Grass and mud must be kept out of the open face of a robotic mower's rear wheel, and this cap also gives the wheel its look. Measured inward from the tyre's outer face, the tyre has a 189 mm recess with a soft ledge at 3.5 mm that runs in to 182 mm diameter, the rim's web lies at 9.5 mm, and a dish in its middle, 42 mm across at its floor, is 18 mm deep; three 2.9 mm screws come through that floor from behind on a 12 mm radius. It sees sun, rain and knocks from branches, and 20,000 a year are needed.

Sun and a visible surface point to ASA, which keeps its colour outdoors, and the shape is a simple injection moulding. The cap is 188 mm across, which leaves 0.5 mm all round in the tyre's recess. Its edge rests on the ledge and ends 1 mm below the tyre's face.

From there the face dips towards the web and rises again to a hollow hexagon in the middle, the only place that stands proud, by up to 1 mm. The wall is a little over 2 mm, but 1.8 mm under a shallow round recess on top of the hexagon, and the dip stays 0.3 mm clear of the web. Raised fields, 1.2 mm high, stiffen the face and give it a pattern. Two blocks bridge the dip near the edge, on opposite sides. Solid, they would be up to 7.4 mm thick, over three times the wall, and would leave sink marks on the visible face and slow the moulding. So both are cored out from behind to a wall of 2.2 mm, which grows to 3.1 mm only where their outer end runs into the cap's edge; the pockets stop short of the ledge, so the edge keeps its full seat.

Three bosses reach down to the dish's floor and take the screws from behind, so no screw shows and mud can't fill their heads.

The model, in CadQuery:

```python
"""Rear cap. z = 0 is the tyre's outer face and z runs outward, so depths into the wheel are negative."""

import math
import cadquery as cq


def ring_of(radius, count):
    return [(radius * math.cos(a), radius * math.sin(a)) for a in (math.radians(360 * k / count) for k in range(count))]


DRAFT = 1
SMALL_PILOT = 2.3
SMALL_BOSS = 6.2
RIM_DISH = -18
CAP_SCREWS = ring_of(12, 3)
r = 94  # cap radius


def turned(profile):
    """A profile of (radius, z) points, revolved about z."""
    return cq.Workplane("XZ").polyline(profile).close().revolve(360, (0, 0, 0), (0, 1, 0))


def dish(up):
    face = [(r - 0.05, -1), (r - 3, -1), (0.8 * r, -7 + up), (0.36 * r, -4.5 + up), (0, -4.5 + up)]
    return turned([(r, -3.5), *face, (0, -6.7), (0.36 * r, -6.7), (0.8 * r + 0.4, -9.2), (r - 3.6, -3.5)])


def hexagon(g, z0, z1):
    return cq.Workplane("XY", origin=(0, 0, z0)).polygon(6, 2 * (0.38 * r - g)).extrude(z1 - z0, taper=52)


cap = dish(0)

# raised fields
rim = ring_of(2 * r, 360)
base = cq.Workplane("XY", origin=(0, 0, -9))
fields = [
    base.polyline([(0, 0), rim[a], rim[b]]).close().extrude(9, taper=8)
    for a, b in ((3, 42), (138, 177), (183, 222), (318, 357))
]
fields.append(base.rect(0.28 * r, 4 * r).extrude(9, taper=8))
for field in fields:
    cap = cap.union(dish(1.2).intersect(field))

# blocks at the rim
x = (1.83 * r - 2.5) / 2
blocks = (
    cq.Workplane("XY", origin=(0, 0, -6.5))
    .pushPoints([(x, 0), (-x, 0)])
    .rect(0.17 * r - 2.5, 0.18 * r)
    .extrude(5.9, taper=6)
    .cut(turned([(r, -3.5), (r - 3.6, -3.5), (0.8 * r + 0.4, -9.2), (r, -9.2)]))
)
cap = cap.union(blocks)

# both blocks are cored from behind, to a wall of 2.2
x = (1.83 * r - 1.6) / 2
cores = (
    cq.Workplane("XY", origin=(0, 0, -9.4))
    .pushPoints([(x, 0), (-x, 0)])
    .rect(0.17 * r - 5.4, 0.18 * r - 3.8)
    .extrude(6.6, taper=6)
)
cap = cap.cut(cores)

# hollow hexagonal hub with a shallow round recess
recess = cq.Solid.makeCone(
    0.18 * r - 0.6 * math.tan(math.radians(60)), 0.18 * r, 0.6, cq.Vector(0, 0, 0.4), cq.Vector(0, 0, 1)
)
cap = (
    cap.union(hexagon(0, -5, 1))
    .cut(hexagon(1.5, -6.7, -1.4))
    .cut(cq.Workplane(obj=recess))
)

# screw bosses, with their pilot holes cored to z = -3
high = -1.2 - RIM_DISH
boss = cq.Solid.makeCone(
    SMALL_BOSS / 2,
    SMALL_BOSS / 2 + high * math.tan(math.radians(DRAFT)),
    high,
    cq.Vector(0, 0, RIM_DISH),
    cq.Vector(0, 0, 1),
)
bosses = cq.Workplane("XY").pushPoints(CAP_SCREWS).eachpoint(lambda loc: boss.moved(loc))
pilots = (
    cq.Workplane("XY", origin=(0, 0, RIM_DISH))
    .pushPoints(CAP_SCREWS)
    .circle(SMALL_PILOT / 2)
    .extrude(-3 - RIM_DISH)
)
result = cap.union(bosses).cut(pilots)
```
